On each side of a toy robot's chest, a spring clutch sits in the open face of a blue gear. Please design the cover that hides it and keeps fingers and fluff away from its arms. It is in full view. The same screw that holds the clutch should hold it.

All levels are from the clutch's seat, a flat 13 mm across round the shaft's axis. The clutch's arms and the gear's notched inner ledge both rise to 1.2. The gear's rim encloses a round opening 20.8 mm across and ends at 2.9. The screw is a 2.3 × 8 tapping screw with a 4.4 mm head, 1.9 high; it needs at least 5 mm of thread in the shaft, whose end is 1.1 below the seat.

Your piece turns with the clutch. When the clutch slips, the gear turns round it, so they must not touch. There is no load but the screw's clamping and a prodding finger. 200,000 a year.

The cover must clamp at its centre and float everywhere else. That gives a disc on a short hub, moulded in ABS in one simple shape with no undercuts.

The disc is 20.4 mm across, leaving 0.2 all round in the 20.8 opening. It is 1.2 thick and its outer face is level with the gear's rim at 2.9. Its underside is then at 1.7, which clears the clutch's arms and the ledge by 0.5 when the clutch slips.

The hub is 7.8 mm across and stands on the clutch's seat. The screw's head sinks into a recess of about 5.5 mm, down to a floor 1.1 thick. With 1.1 of clutch below that, 8 − 2.2 = 5.8 mm of thread is left in the shaft. A thicker floor would take thread and push the head out; as it is, the head stands only 0.1 proud. The rim has a 0.3 bevel.

CAD program (build123d, mm):

```python
"""Gear cap. z runs outward along the shaft's axis, and the clutch's seat is at z = 36.6."""

from build123d import *

PLAY = 0.2
CLEARANCE = 2.5
OUTER_X = 34.5
OUTER_FACE = 5
OUTER_RIM_R = 10.4
HEX_END = 35.5
HEX_FLOOR = 1.1
PLATE = 1.2
PLAN = Plane.XY  # u = x, v = y, level = z


def ring(plane, at, profile):
    """A revolve of (radius, level) points about the plane's normal through at."""
    face = Face(Wire.make_polygon([plane.from_local_coords((at[0] + r, at[1], w)) for r, w in profile]))
    return Solid.revolve(face, 360, Axis(plane.from_local_coords(at), plane.z_dir))


O = (0, 0)

seat, face = HEX_END + HEX_FLOOR, OUTER_X + OUTER_FACE
with BuildPart() as cap:
    add(ring(PLAN, O, [(CLEARANCE / 2, seat), (3.9, seat), (4, face - PLATE), (OUTER_RIM_R - PLAY, face - PLATE), (OUTER_RIM_R - PLAY, face - 0.3), (OUTER_RIM_R - 0.5, face), (2.8, face), (2.7, seat + HEX_FLOOR), (CLEARANCE / 2, seat + HEX_FLOOR)]))

result = cap.part
```
